The bell is the spinning top of a drone motor: it carries the magnet ring and drives the propeller. Without a propeller it turns at 34,000 rpm on 14.8 V.

Interfaces, with heights in mm above the motor's mounting face:
- Steel ring, 27.6 outside and 25 bore, from 5.7 to 14.3; it hangs from the bell.
- Fourteen magnets inside the ring, each 21.5° wide, from radius 11.2 to 12.5 and from 6.1 to 13.1. They must be evenly spaced.
- Shaft seat 5.535 in diameter, with a 7 mm collar below the bell at 16.5.
- The propeller's 13 mm hub is clamped on top at 20.2, and must take 0.145 N m without slipping.
- Coils reach up to 14.6 within a radius of 10.
- The stator core, which stands still, is 22 across and reaches from 6.1 to 13.1; the bell must turn round it without touching.

Hot air from the coils has to escape. Low mass matters, outdoors and in dust. Make 8,000 a year.

At 34,000 rpm the shaft bore, ring seat and propeller face must run true to each other. I turn the bell from 7075 and mill the openings afterwards.

The 5.5 mm bore is a press fit on the shaft seat, against the collar. A spigot, 25.04 mm across, presses into the steel ring, and a shoulder above it sets the ring's height. Fourteen pockets, 21.9° wide and 1 mm deep, are cut into the spigot's end. The teeth left between them space the magnets while the glue cures.

The ceiling at 16.5 mm stays 1.9 mm above the coils. Six windows, 5 mm wide, in the cone and six short slots nearer the shaft let hot air out and remove weight. Twelve radial grooves, 0.25 mm deep, in the top face bite into the clamped hub, so torque doesn't rely on smooth friction alone.

CAD program (CadQuery, mm):

```python
"""Bell."""

from math import cos, radians, sin
import cadquery as cq

MOTOR_D = 27.6
STATOR_D, STATOR_H, STATOR_Z = 22, 7, 6.1
MAGNETS, MAGNET_ANGLE = 14, 21.5
RING_BORE = 25  # the ring's wall carries the magnets' return flux
RING_TOP = 14.3
RING_PRESS = 0.04
BELL_RIM_TOP = 15
BELL_INNER_R = 11.4
COMB_H, POCKET_ANGLE = 1, MAGNET_ANGLE + 0.4  # teeth on the bell's spigot space the magnets
BELL_MOUTH = STATOR_Z + STATOR_H - COMB_H
BELL_CEILING = (10.4, 16.5)  # radius, z
BELL_SHOULDER = (11.3, 18)
BELL_CROWN = (9.9, 19.2)
BELL_GROOVE = (5.7, 8.6, 17.8)  # radii, floor
BELL_SEAT_R, BELL_SEAT_Z = 5.3, 20.2
BELL_BORE = 5.5
BELL_WINDOWS, BELL_WINDOW_W, BELL_WINDOW_R, BELL_WINDOW_CORNER = 6, 5, 9.5, 1.3
BELL_SLOT_R, BELL_SLOT_W, BELL_SLOT_ANGLE = 7.2, 1.8, 18
SERRATIONS, SERRATION_W, SERRATION_DEPTH, SERRATION_FROM = 12, 0.8, 0.25, 3.6
CHAMFER = 0.3


def polar(r, angle):
    return r * cos(radians(angle)), r * sin(radians(angle))


r, spigot, bore = MOTOR_D / 2, (RING_BORE + RING_PRESS) / 2, BELL_BORE / 2
low = BELL_MOUTH
(crown_r, crown_z), (groove_in, groove_out, groove_z) = BELL_CROWN, BELL_GROOVE

bell = (
    cq.Workplane("XZ")
    .polyline([
        (BELL_INNER_R, low), (spigot - 0.2, low), (spigot, low + 0.2), (spigot, RING_TOP), (r, RING_TOP), (r, BELL_RIM_TOP),
        BELL_SHOULDER, (crown_r, BELL_SHOULDER[1]), (crown_r, crown_z - CHAMFER), (crown_r - CHAMFER, crown_z), (groove_out, crown_z),
        (groove_out, groove_z), (groove_in, groove_z), (groove_in, BELL_SEAT_Z - groove_in + BELL_SEAT_R), (BELL_SEAT_R, BELL_SEAT_Z),
        (bore, BELL_SEAT_Z), (bore, BELL_CEILING[1] + CHAMFER), (bore + CHAMFER, BELL_CEILING[1]), BELL_CEILING, (BELL_INNER_R, RING_TOP),
    ])
    .close()
    .revolve(360, (0, 0, 0), (0, 1, 0))
)

windows = (
    cq.Workplane("XY", origin=(0, 0, BELL_RIM_TOP))
    .polarArray(BELL_WINDOW_R + 4, 0, 360, BELL_WINDOWS)
    .rect(8, BELL_WINDOW_W)
    .extrude(crown_z - BELL_RIM_TOP)
    .edges("|Z")
    .fillet(BELL_WINDOW_CORNER)
)
bell = bell.cut(windows)

slot_in, slot_out, slot_end = BELL_SLOT_R - BELL_SLOT_W / 2, BELL_SLOT_R + BELL_SLOT_W / 2, BELL_SLOT_ANGLE / 2
slot = (
    cq.Workplane("XY", origin=(0, 0, BELL_RIM_TOP))
    .moveTo(*polar(slot_out, -slot_end))
    .threePointArc((slot_out, 0), polar(slot_out, slot_end))
    .tangentArcPoint(polar(slot_in, slot_end), relative=False)
    .threePointArc((slot_in, 0), polar(slot_in, -slot_end))
    .tangentArcPoint(polar(slot_out, -slot_end), relative=False)
    .close()
    .extrude(crown_z - BELL_RIM_TOP)
)
for k in range(BELL_WINDOWS):
    bell = bell.cut(slot.rotate((0, 0, 0), (0, 0, 1), (k + 0.5) * 360 / BELL_WINDOWS))

serrations = (
    cq.Workplane("XY", origin=(0, 0, BELL_SEAT_Z))
    .polarArray(SERRATION_FROM + 1.5, 0, 360, SERRATIONS)
    .slot2D(3 + SERRATION_W, SERRATION_W)
    .extrude(-SERRATION_DEPTH)
)
bell = bell.cut(serrations)

pocket = (
    cq.Workplane("XY", origin=(0, 0, low))
    .polyline([polar(radius, way * POCKET_ANGLE / 2) for radius, way in ((STATOR_D / 2, -1), (r, -1), (r, 1), (STATOR_D / 2, 1))])
    .close()
    .extrude(COMB_H)
)
for k in range(MAGNETS):
    bell = bell.cut(pocket.rotate((0, 0, 0), (0, 0, 1), k * 360 / MAGNETS))

result = bell
```
